- Sheet for the core of an eight-pole servo rotor, which carries the magnets and passes their torque to the shaft, 115 N m at the peak.
- The shaft's seat is 44.09 mm across (0/−0.011). Two opposite keys, 12 mm wide, run straight through the core and reach 25 mm from the axis.
- Each magnet is 32.5 mm wide at its flat base and 29 mm wide 3.1 mm higher, with a round crown whose top lies 50 mm from the axis. Its base lies 42.1 mm from the axis, on 0.1 mm of adhesive.
- The magnets stand in four rows. The two inner rows must sit 7.5° round from the two outer ones.
- A 53 g magnet pulls outward with 430 N at 4,000 rpm. If it comes unstuck, it must not reach the stator, 0.8 mm away.
- M6 balance screws enter the core's ends by 5 mm, under the magnets' middles at 33 mm radius.
- 2,568,000 a year.

Eight flats at 42 mm carry the magnets. Between them the steel rises to 45.2 mm and leans over the magnets' sloping edges with 0.1 mm of play. A loose magnet wedges under these lips after about 0.2 mm, well before it crosses the 0.8 mm gap.

The 7.5° between rows needs no second sheet. The keyways lie at 18.75° from a pole's middle, 3.75° off the symmetric place. Turned over about its keyways, the same sheet puts its poles 7.5° further round.

The bore is 44 mm, +0.075/0, so even the widest is 0.004 mm tight on the smallest shaft. The keyways are 12.05 mm wide and reach 25.3 mm, 0.3 mm clear of the keys' tops.

Eight 11 mm holes at 33 mm radius lighten the core and give the M6 screws free room. They leave 3.5 mm of steel under the magnets. The sheet is punched from 0.35 mm electrical steel, M270-35A.

CAD program (build123d, mm):

```python
"""Rotor lamination."""

import math
from build123d import *

SHEET_T = 0.35
CORE_BORE = 44
KEY_W = 12
KEY_PROUD = 3.3
KEY_PLAY = 0.05
KEY_ANGLE = 22.5
POLES = 8
POLE_FLAT = 42
LIP_TOP = 45.2
MAGNET_W = 32.5
MAGNET_TOP_W = 29
BOND = 0.1
SKEW = 7.5  # between the outer rows of magnets and the inner, against the cogging of the twelve slots
LIGHTENING_D, LIGHTENING_PCD = 11, 66
SHEET_KEY_ANGLE = KEY_ANGLE - SKEW / 2


def polar(radius, angle):
    return radius * math.cos(math.radians(angle)), radius * math.sin(math.radians(angle))


def turned_by(point, angle):
    c, s = polar(1, angle)
    return point[0] * c - point[1] * s, point[0] * s + point[1] * c


def ring_of(diameter, count, first=0):
    return [polar(diameter / 2, first + 360 * k / count) for k in range(count)]


LIGHTENING_HOLES = ring_of(LIGHTENING_PCD, POLES)


def rotor_corners():
    """A flat for each magnet, between lips that lean over its edges."""
    foot, top = MAGNET_W / 2 + 1.5 * BOND, MAGNET_TOP_W / 2 + BOND
    return [turned_by(p, 360 * k / POLES) for k in range(POLES) for p in ((LIP_TOP, -top), (POLE_FLAT, -foot), (POLE_FLAT, foot), (LIP_TOP, top))]


with BuildPart() as sheet:
    with BuildSketch():
        Polygon(*rotor_corners(), align=None)
        Circle(CORE_BORE / 2, mode=Mode.SUBTRACT)
        Rectangle(CORE_BORE + 2 * KEY_PROUD, KEY_W + KEY_PLAY, rotation=SHEET_KEY_ANGLE, mode=Mode.SUBTRACT)
        with Locations(*LIGHTENING_HOLES):
            Circle(LIGHTENING_D / 2, mode=Mode.SUBTRACT)
    extrude(amount=SHEET_T)

result = sheet.part
```
